The front frame of a robot's screen holds an 11 inch touch display and a glossy trim sheet, and closes the screen housing. Measure from the housing's centre, in the plane of the touch glass. The glass is 236 x 150 mm, centred 3 mm above the datum; behind it the display widens to a frame of 246 x 162 mm, whose front lies 4.2 mm behind the glass surface and is taped in place. Foam pads press the display forward with about 90 N. The trim sheet is 1.5 mm thick, 278 x 206 mm with bulging sides, and must lie flush with the glass. The rear housing has a similar outline of 294 x 222 mm, meets the part 14 mm behind the glass, and takes screws from behind at 130 mm to each side, 45 mm up and down. Guests touch and wipe it all day. 1,000 a year.

Everything here hangs on one ledge. The trim sheet lies in front of it and the display behind it, so I set the ledge from 1.6 to 4.1 mm below the glass surface, 2.5 mm thick. Tape takes up the remaining 0.1 mm on each face, and glass and trim end flush.

The window is 238.4 x 152.4 mm, 1.2 mm clear of the glass all round. The display's frame still overlaps the ledge by 3.8 mm at the sides and 4.8 mm above and below, which spreads the pads' 90 N.

Outside, the part continues the housing's outline and rounds over to a rim that stands 0.3 mm proud of the glass. The trim sits in a recess with 1 mm of play.

Four bosses behind the ledge take 2.9 mm thread-forming screws from the rear, so none shows. They clear the display's frame by more than 3 mm.

PC-ABS is tougher than plain ABS for a part that is touched all day. Injection moulding suits its thin walls and cored bosses.

CAD program (FreeCAD, mm):

```python
"""Bezel."""

import math
import FreeCAD as App
import Part
from FreeCAD import Vector

THIN_WALL = 2.5
THIN_COVE = THIN_WALL / 2
PILOT = {2.2: 1.7, 2.9: 2.3, 3.5: 2.8, 4.2: 3.3}  # cored holes for thread-forming screws
HEAD_A = 147
HEAD_B = 111
HEAD_FULL = 4.7
HEAD_SPLIT = 14
BEZEL = 7
FASCIA = 1.5
LEDGE = 4.1
PICTURE_W, PICTURE_H, PICTURE_Y = 236, 150, 3
HEAD_SCREW_X, HEAD_SCREW_Y = 130, 45
SIDES = (-1, 1)
DOWN = App.Rotation(Vector(1, 0, 0), 180)


def corners(x, y):
    return [(i * x, j * y) for i in SIDES for j in SIDES]


def boss(d, height, pilot, depth):
    """A drafted boss that stands on z = 0, d across at its tip, with a cored hole."""
    post = Part.makeCone(d / 2 + 0.012 * height, d / 2, height)
    hole = Part.makeCone(pilot / 2 - 0.009 * depth, pilot / 2, depth, Vector(0, 0, height - depth))
    return post.cut(hole)


def coved(low, high, radius):
    """The room in a shell, between two (inset, z) outlines, with the corner round its ceiling rounded."""
    height = high[1] - low[1]
    lean = math.atan((high[0] - low[0]) / height)
    rim = head_outline(*high).Edges[0]
    stations = []
    for i, (foot, top) in enumerate(zip(head_points(*low), head_points(*high))):
        along = rim.tangentAt(float(i))
        inward = Vector(-along.y, along.x, 0).normalize()
        draft = math.atan((top - foot).dot(inward) / height)
        stations.append((top, inward, radius * math.tan(math.pi / 4 - draft / 2)))
    rings = []
    for step in range(7):
        turn = lean + (math.pi / 2 - lean) * step / 6
        drop = Vector(0, 0, radius * (math.sin(turn) - 1))
        rings.append(closed_curve([
            top + inward * (reach - radius * math.cos(turn)) + drop
            for top, inward, reach in stations
        ]))
    return skinned([head_outline(*low), rings[0]], rings)


def closed_curve(points):
    curve = Part.BSplineCurve()
    curve.interpolate(Points=points, PeriodicFlag=True, Parameters=[float(i) for i in range(len(points) + 1)])
    return Part.Wire([curve.toShape()])


def skinned(*bands):
    """A solid with flat ends, from bands of closed curves; each band is one smooth face, and bands meet in creases."""
    faces = [face for band in bands for face in Part.makeLoft(band, False, False, False, 8).Faces]
    skin = Part.makeCompound([Part.Face(bands[0][0]), *faces, Part.Face(bands[-1][-1])])
    skin.sewShape()
    solid = Part.Solid(skin.Shells[0])
    if solid.Volume < 0:
        solid.reverse()
    return solid


def head_points(inset, z):
    """Round the head's cushion-shaped outline."""
    a, b, points = HEAD_A - inset, HEAD_B - inset, []
    for step in range(48):
        turn = math.radians(7.5 * step - 90)
        r = (abs(math.cos(turn)) ** HEAD_FULL + abs(math.sin(turn)) ** HEAD_FULL) ** (-1 / HEAD_FULL)
        points.append(Vector(a * r * math.cos(turn), b * r * math.sin(turn), z))
    return points


def head_outline(inset, z):
    return closed_curve(head_points(inset, z))


def picture_window():
    w, h = PICTURE_W + 2.4, PICTURE_H + 2.4
    window = Part.makeBox(w, h, HEAD_SPLIT, Vector(-w / 2, PICTURE_Y - h / 2, -HEAD_SPLIT))
    return window.makeFillet(1, [e for e in window.Edges if e.BoundBox.ZLength > HEAD_SPLIT / 2])


def bezel_body():
    rows = [(0, -HEAD_SPLIT), (0.3, -5), (1, -2.4), (2.6, -0.6), (5.5, 0.3)]
    rings = [head_outline(*row) for row in rows]
    return skinned(rings[:2], rings[1:])


def make_bezel():
    bezel = bezel_body()
    bezel = bezel.cut(coved((THIN_WALL - 0.1, -HEAD_SPLIT - 1), (THIN_WALL + 0.3, -LEDGE), THIN_COVE))
    bezel = bezel.cut(skinned([head_outline(BEZEL, -FASCIA - 0.1), head_outline(BEZEL - 0.1, 1)]))
    bezel = bezel.cut(picture_window())
    post = boss(6.4, HEAD_SPLIT - LEDGE, PILOT[2.9], HEAD_SPLIT - LEDGE)
    posts = [
        post.transformed(App.Placement(Vector(x, y, -LEDGE), DOWN).toMatrix())
        for x, y in corners(HEAD_SCREW_X, HEAD_SCREW_Y)
    ]
    return bezel.multiFuse(posts)


result = make_bezel()
Part.show(result)
```
